On an M3 x 0.5 screw that turns at up to 2,640 rpm, this part travels 21 mm and swings a landing leg by two slotted cheeks, 4 mm wide in the slot, standing from 2.45 to 5.5 mm on both sides of the screw axis. Beyond them, 3.3 mm high case grooves, from 5.75 to 7.35 mm out, guide it and stop it turning. At the ends of travel the cheeks rest on it, 1.6 mm below the axis, and a landing presses 100 N across it into the grooves; the drive itself pushes 31 N. It must also press a limit switch at each end: the plungers lie 3.4 to 4.2 mm behind the axis, their free tips 10.65 mm from mid travel, and want 0.6 mm of stroke. The board behind is 5 mm from the axis. Greased; 30,000 a year.

The nut is a pin and a nut in one piece, so the landing load passes straight through it. Brass C360 runs well on a greased steel screw and cuts cleanly. Both pin ends are turned in one chucking; the barrel, finger and flats are then milled.

The pin is 14.4 mm long and 3.85 mm in diameter, to slide in the slot as the cheeks turn round it. Flats 3.2 mm apart give it faces to bear on the cheeks and in the grooves, where a round would touch along a line. With 50 N a side on a 2.5 mm lever, the flatted pin sees about 25 MPa.

The barrel is 4.4 mm wide, to pass between the cheeks. It gives 4.5 mm of thread, nine turns, so 31 N is a light load. A finger 1.5 mm wide reaches 4.1 mm behind the axis: it meets the plungers and clears the board by 0.9 mm. At each end of travel it presses them by 10.5 + 0.75 − 10.65 = 0.6 mm.

The model, in CadQuery:

```python
"""Drive nut."""

import cadquery as cq

thread_d = 3
pin_d, pin_play, pin_l = 4, 0.15, 14.4
pin_flats = 3.2
barrel_d, barrel_w, nut_flats = 5, 4.4, 4.5
finger_w, finger_l, finger_root_r = 1.5, 4.1, 1.6  # it presses the limit switches


def make_barrel():
    """The nut between the cheeks: a round with two flats, and the finger."""
    finger = cq.Workplane("XY").box(finger_w, finger_l, barrel_w, centered=(True, False, True))
    return (
        cq.Workplane("XY")
        .cylinder(barrel_w, barrel_d / 2)
        .union(finger)
        .edges("|Z")
        .filter(lambda e: 1 < e.Center().y < barrel_d / 2)
        .fillet(finger_root_r)
        .intersect(cq.Workplane("XY").box(nut_flats, 3 * finger_l, barrel_w))
    )


def make_drive_nut():
    # the pins' flats bear on the cheeks and in the grooves
    pins = (
        cq.Workplane("XY")
        .cylinder(pin_l, (pin_d - pin_play) / 2)
        .faces("<Z or >Z")
        .chamfer(0.3)
        .intersect(cq.Workplane("XY").box(pin_d, pin_flats, pin_l))
    )
    thread = cq.Workplane("YZ").circle(thread_d / 2).extrude(barrel_d, both=True)
    return make_barrel().union(pins).cut(thread)


result = make_drive_nut()
```
